The last link of a small robot arm, its head, is split at z = 0 through a pitch axis (z) and a tool axis (x). Design the -z half. The other half holds both servos.

- Fork arm: inner face at z = -20. A 15 x 24 x 5 bearing on the pitch axis, outer face at z = -19.2, joins you to it and takes 110 N. Leads enter through its bore.
- Fork root: 37.4 behind the pitch axis; the tail must swing clear.
- Pitch servo: x -24.5 to 9.5, y ±10, back at z = -8.5; it needs a stop there.
- Tool servo: x 20.4 to 45.1, y -7 to 16, z ±6.
- Tool flange: 38 across, turning beyond x = 47.8. The other half's round nose, 27.2 across, leads to it.
- The other half has a 1.2 lip, and screw bosses at (-18.5, ±16.5), (10.5, 16.5) and (28, -12.5).

Weight here costs torque in every joint. 3,000 a year.

Weight matters most at this end of the arm, so the walls are 2.1 mm of PC-ABS. Injection moulding gives that wall together with the ribs and bosses, and this half needs no slide.

The body is 46.6 mm high, with a round tail that swings at 33 mm, 4.4 mm clear of the fork's root. From it grows a half barrel of 19 mm radius that matches the flange and ends 0.5 mm before it. The end wall has an arch that closes round the nose. An arch of the nose's own 27.2 mm would leave no play between two mouldings, and the halves might not close. So it is 27.5 mm across, for the same 0.15 mm a side that the lip has.

The pitch bearing is pressed into a bored seat, 23.94 mm across and 5 mm deep, in a boss of 28.2 mm. A shoulder stops the ring, and its hole stays open for the leads.

One post meets the back of the pitch servo. Two ribs in the barrel pass 0.1 mm from the tool servo and stiffen the thin wall.

Four screws go in from this side, down wells that end near the split. A rebate round the edge takes the other half's lip.

The model, in CadQuery:

```python
"""Head idle half."""

from math import atan2, cos, degrees, radians, sin, tan
import cadquery as cq

TOOL_LENGTH = 65.5
RUN_GAP = 0.8  # between a link and each arm of the fork that carries it
THIN, RIB = 2.1, 1.5
DRAFT, CORE_DRAFT, SEAT_DRAFT = 0.6, 1.1, 2  # outside, inside, and on the way in to a seat
LIP, LAND, PLAY, REVEAL = 1.2, 1.05, 0.15, 0.1  # stepped joint: height, outer land, side play and seam line
CREASE_R, LEAD_IN = 1.5, 0.4
COVE, ROOT_R = 1.2, 0.6  # inside radius where two walls meet, and at the root of a rib or post
CLEAR_D, WELL_D, WELL_BOSS_D, WELL_FLOOR = 2.3, 4.1, 6.2, 1.7  # screw wells
SMALL = dict(back=7, front=16, width=12, horn=5)
MEDIUM = dict(height=23, horn=5)  # takes the small horn
COLLAR = 0.5
SERVO_PLAY = 0.1
PITCH_BEARING = dict(outer=24, width=5, outer_land=21.5)  # 6802
ROLL_BEARING = dict(inner_land=27.4)  # 6705
ROLL_SHOULDER_D = ROLL_BEARING["inner_land"] - 0.2
PRESS = 0.06
PLATE_SEAM = 37.8
HEAD_R, HEAD_HALF, HEAD_TAIL, HEAD_BEVEL = 23.3, 19.2, -9.7, 2.6
BARREL_R, BARREL_END, BARREL_BLEND = 19, 47.3, 3
HEAD_RIBS = (27.25, 41.5)
HEAD_SCREWS = [(-18.5, 16.5), (-18.5, -16.5), (10.5, 16.5), (28, -12.5)]
SCREW_WALLS = [(HEAD_TAIL, 0), (HEAD_TAIL, 0), (0, 0), (28, 0)]  # each screw's nearest wall lies straight away from here
FLANGE_HORN = 14.9
TOOL_HORN_X = TOOL_LENGTH - FLANGE_HORN


def lean(height, draft=DRAFT):
    return abs(height) * tan(radians(draft))


def behind_horn(servo):
    """From a horn's face to the top of its servo's case."""
    return servo["horn"] + COLLAR


def slots(x, y, length, levels, angle=0):
    """A ruled body through slots centred on (x, y), at each level (z, r)."""
    wires = [cq.Workplane("XY", origin=(x, y, z)).slot2D(length + 2 * r, 2 * r, angle).val() for z, r in levels]
    return cq.Workplane(obj=cq.Solid.makeLoft(wires, True))


def block(x0, x1, y0, y1, tip, root):
    """A rib or pocket that has its size at tip and grows by the draft toward root."""
    grow = 2 * lean(root - tip)
    return (
        cq.Workplane("XY", origin=((x0 + x1) / 2, (y0 + y1) / 2, tip))
        .rect(x1 - x0, y1 - y0)
        .workplane(offset=root - tip)
        .rect(x1 - x0 + grow, y1 - y0 + grow)
        .loft(ruled=True)
    )


def peg(x, y, d, tip, root):
    """A round boss or hole, d across at tip, that grows by the draft down toward root."""
    cone = cq.Solid.makeCone(d / 2, d / 2 + lean(root - tip), tip - root, cq.Vector(x, y, tip), cq.Vector(0, 0, -1))
    return cq.Workplane(obj=cone)


def above(z):
    """All that lies over this level."""
    return cq.Workplane("XY", origin=(0, 0, z)).rect(4 * BARREL_END, 4 * BARREL_END).extrude(2 * BARREL_END)


def meeting_edges(body, *parts):
    """The edges of a body where the surfaces of its parts cross."""
    old = cq.Compound.makeCompound([edge for part in parts for edge in part.edges().vals()])
    return body.edges().filter(lambda e: old.distance(cq.Vertex.makeVertex(*e.positionAt(0.4).toTuple())) > 0.001)


def half_barrel(r, end, corner=0):
    """Half a cylinder along x, its end face leaning back by the draft."""
    wedge = (
        cq.Workplane("XZ")
        .polyline([(-1, 0), (end, 0), (end - lean(r + 1), -r - 1), (-1, -r - 1)])
        .close()
        .extrude(r + 1, both=True)
    )
    barrel = cq.Workplane("YZ").circle(r).extrude(end + 1).intersect(wedge)
    if corner:
        barrel = barrel.edges().filter(lambda e: e.Center().x > end - 1 and e.Center().z < -1).fillet(corner)
    return barrel


def head_form(inset):
    """The head's outside, or the surface that lies inset inside it."""
    turn = inset * tan(radians(22.5))
    knee = HEAD_HALF - HEAD_BEVEL - turn
    levels = [
        (0, HEAD_R - inset),
        (-knee, HEAD_R - inset - lean(knee, CORE_DRAFT if inset else DRAFT)),
        (inset - HEAD_HALF, HEAD_R - lean(knee) - HEAD_BEVEL - turn),
    ]
    # rounds the two creases of the bevel
    body = (
        slots(HEAD_TAIL / 2, 0, -HEAD_TAIL, levels)
        .edges()
        .filter(lambda e: e.BoundingBox().zlen < 0.1 and e.Center().z < -1)
        .fillet(COVE if inset else CREASE_R)
    )
    barrel = half_barrel(BARREL_R - inset, BARREL_END - inset * 0.95, COVE if inset else 0)
    form = body.union(barrel)
    if not inset:
        form = meeting_edges(form, body, barrel).filter(lambda e: e.Center().z < -0.5).fillet(BARREL_BLEND)
    return form


def barrel_ribs():
    """For the tool servo, which lies along the barrel. They blend into its wall."""
    bed = -SMALL["width"] / 2 - SERVO_PLAY
    r, taper = BARREL_R - THIN + 0.02, lean(BARREL_R - THIN)
    ribs = cq.Workplane("YZ", origin=(HEAD_R, 0, 0)).circle(2 * r).circle(r).extrude(BARREL_END - HEAD_R)
    for x in HEAD_RIBS:
        rib = block(x + taper, x + RIB - taper, -BARREL_R, BARREL_R, BARREL_R, -BARREL_R)
        joined = ribs.union(rib)
        ribs = meeting_edges(joined, ribs, rib).fillet(ROOT_R)
    return ribs.cut(above(-0.5)).cut(
        block(0, BARREL_END, -SMALL["back"] - SERVO_PLAY, SMALL["front"] + SERVO_PLAY, bed, 0)
    )


# the room inside, with its screw bosses run fully into the wall
room = head_form(THIN)
for (x, y), (wall_x, wall_y) in zip(HEAD_SCREWS, SCREW_WALLS):
    angle = atan2(y - wall_y, x - wall_x)
    boss = slots(
        x + WELL_BOSS_D / 2 * cos(angle),
        y + WELL_BOSS_D / 2 * sin(angle),
        WELL_BOSS_D,
        [(-LIP, WELL_BOSS_D / 2), (-HEAD_HALF, WELL_BOSS_D / 2 + lean(HEAD_HALF - LIP))],
        degrees(angle),
    )
    joined = room.cut(boss)
    room = meeting_edges(joined, room, boss).filter(lambda e: abs(e.Center().z + LIP) > 0.01).fillet(ROOT_R)
room = room.cut(barrel_ribs())

# the boss for the pitch bearing, with a radius round its root, and the post that holds the servo down
boss_r, boss_tip = PITCH_BEARING["outer"] / 2 + THIN, PITCH_BEARING["width"] + 1.1 - HEAD_HALF
sole = THIN - HEAD_HALF - 0.02  # lost in the floor
bearing_boss = (
    cq.Workplane("XZ")
    .polyline([
        (0, boss_tip),
        (boss_r, boss_tip),
        (boss_r + lean(boss_tip - sole), sole),
        (2 * BARREL_END, sole),
        (2 * BARREL_END, sole - 1),
        (0, sole - 1),
    ])
    .close()
    .revolve(360, (0, 0, 0), (0, 1, 0))
    .edges(cq.selectors.RadiusNthSelector(1))
    .fillet(ROOT_R)
)
room = room.cut(bearing_boss)
room = room.cut(peg(-12.6, 0, 3.4, HEAD_HALF + RUN_GAP - behind_horn(MEDIUM) - MEDIUM["height"], -PLATE_SEAM))

# the shell, with the rebate for the other half's lip
rebate_r, rebate_end = HEAD_R - LAND, BARREL_END - LAND * 0.95
rebate = (
    cq.Workplane("XY", origin=(HEAD_TAIL / 2, 0, 0))
    .slot2D(2 * rebate_r - HEAD_TAIL, 2 * rebate_r)
    .extrude(-LIP)
    .union(
        cq.Workplane("XY", origin=(rebate_end / 2, 0, 0)).rect(rebate_end, 2 * (BARREL_R - LAND)).extrude(-LIP)
    )
)
head = head_form(0).cut(above(-REVEAL / 2)).cut(rebate).cut(room)

# screw wells
for x, y in HEAD_SCREWS:
    head = head.cut(peg(x, y, WELL_D, -LIP - WELL_FLOOR, -HEAD_HALF))
head = head.cut(
    cq.Workplane("XY", origin=(0, 0, -LIP)).pushPoints(HEAD_SCREWS).circle(CLEAR_D / 2).extrude(-WELL_FLOOR)
)

# clears the nose as the lip is cleared
nose_x = TOOL_HORN_X - behind_horn(SMALL) - 0.5
head = head.cut(
    cq.Workplane("YZ", origin=(nose_x, 0, 0)).circle(ROLL_SHOULDER_D / 2 + PLAY).extrude(BARREL_END + 1 - nose_x)
)

# bearing seat, with a lead-in chamfer at the mouth
seat_r, land_r = (PITCH_BEARING["outer"] - PRESS) / 2, PITCH_BEARING["outer_land"] / 2
seat_floor = PITCH_BEARING["width"] - HEAD_HALF
bearing_seat = (
    cq.Workplane("XZ")
    .polyline([
        (0, boss_tip),
        (land_r, boss_tip),
        (land_r + lean(boss_tip - seat_floor, SEAT_DRAFT), seat_floor),
        (seat_r, seat_floor),
        (seat_r, LEAD_IN - HEAD_HALF),
        (seat_r + LEAD_IN, -HEAD_HALF),
        (0, -HEAD_HALF),
    ])
    .close()
    .revolve(360, (0, 0, 0), (0, 1, 0))
)
head = head.cut(bearing_seat)

result = head
```
